Twelve of these carry the rods of each delta robot, 1200 a year in all. One is screwed into each end of a cross shaft.

- Shaft end: 15 mm diameter, flat, with an M8 thread 14 mm deep. This face is the datum.
- Ball: 20 mm, to run in a dry plastic half cup, with its centre 15.5 mm out from the face. The spacing of the balls depends on it, so hold it to 0.02 mm.
- The cup's rim is 28 mm across, lies in a plane through the ball's centre, and tilts 40 degrees any way. It must touch nothing.
- Load: up to 1000 N across the stud at the ball's centre, reversing at every pick.
- No grease, and no rust from damp air.
- It must come out with a normal spanner.

A dry plastic cup wears quickly on a rough or soft ball, and damp air rules out plain steel. Stainless 420 can be hardened, so the stud is turned from it, and its ball is induction hardened and ground.

The neck is 10 mm thick. At the hexagon, 11.5 mm from the ball's centre, 1000 N bends it with 11.5 N m, which is 117 MPa. Fillets of 1 mm ease both its ends.

The hexagon is 14 mm across flats and only 4 mm thick. At 40 degrees the cup's rim comes 14 × sin 40 = 9.0 mm along the stud from the ball's centre, so it stays 2.5 mm short of the hexagon.

The M8 shank is 12 mm long, with a relief under the shoulder, so the stud seats on its face and not on the thread's run-out. That seat takes 15.5 N m at full load. It is 14 mm across with an 8 mm hole, so it gapes at 2.32 mm times the thread's pull, and needs 15.5 / 2.32 = 6.7 kN to stay shut. So the stud is tightened with 15 N m, for about 9.4 kN, while a second spanner holds the stud at the shaft's other end. With 8 N m it would be only about 5 kN, and a gaping seat leaves the bending to the relief, which is just 6 mm thick. Pull and twist put about 450 MPa on the relief, so the stud is turned from bar that is already hardened and tempered to a yield point of at least 600 MPa. Whether the seat stays tight is still to be tested.

The part in FreeCAD (millimetres):

```python
"""Ball stud."""

import math
import FreeCAD as App
import Part
from FreeCAD import Vector

ROD_SPACING = 116
CHAMFER = 1
CROSS_L = 85
BALL_D, BALL_NECK_D, NECK_FILLET, HEX_AF, HEX_T, HEX_BLANK_D = 20, 10, 1, 14, 4, 16
# Tightened with 15 N m, which keeps the seat shut; the bar is hardened and tempered to a yield point of at least 600 MPa
STUD_D, STUD_THREAD, STUD_RELIEF_D, STUD_RELIEF_L = 8, 12, 6, 2.5       # M8 with a DIN 76 relief
BALL_OUT = (ROD_SPACING - CROSS_L) / 2


def arc(x, z, radius, start, end):
    """Arc in the XZ plane about (x, z), between two angles in degrees."""
    points = [Vector(x + radius * math.cos(math.radians(a)), 0, z + radius * math.sin(math.radians(a)))
              for a in (start, (start + end) / 2, end)]
    return Part.Arc(*points).toShape()


def lines(*points):
    return Part.makePolygon([Vector(x, 0, z) for x, z in points]).Edges


def ball_stud_section():
    """z = 0 is the shoulder that seats on the cross shaft."""
    r, neck, shank = BALL_D / 2, BALL_NECK_D / 2, STUD_D / 2
    relief, f = STUD_RELIEF_D / 2, NECK_FILLET
    # The upper neck fillet touches both the neck and the ball
    waist = BALL_OUT - math.sqrt((r + f) ** 2 - (neck + f) ** 2)
    tilt = math.degrees(math.acos((neck + f) / (r + f)))

    edges = lines((0, BALL_OUT + r), (0, -STUD_THREAD), (shank - CHAMFER, -STUD_THREAD),
                  (shank, CHAMFER - STUD_THREAD), (shank, -STUD_RELIEF_L))
    edges.append(arc(relief + f, f - STUD_RELIEF_L, f, 270, 180))
    edges += lines((relief, f - STUD_RELIEF_L), (relief, -f))
    edges.append(arc(relief + f, -f, f, 180, 90))
    edges += lines((relief + f, 0), (HEX_BLANK_D / 2, 0), (HEX_BLANK_D / 2, HEX_T), (neck + f, HEX_T))
    edges.append(arc(neck + f, HEX_T + f, f, 270, 180))
    edges += lines((neck, HEX_T + f), (neck, waist))
    edges.append(arc(neck + f, waist, f, 180, 180 - tilt))
    edges.append(arc(0, BALL_OUT, r, -tilt, 90))
    return Part.Face(Part.Wire(edges))


stud = ball_stud_section().revolve(Vector(0, 0, 0), Vector(0, 0, 1), 360)
for i in range(6):
    flat = Part.makeBox(2, HEX_AF, HEX_T, Vector(HEX_AF / 2, -HEX_AF / 2, 0))
    flat.rotate(Vector(0, 0, 0), Vector(0, 0, 1), i * 60)
    stud = stud.cut(flat)

result = stud
Part.show(result)
```
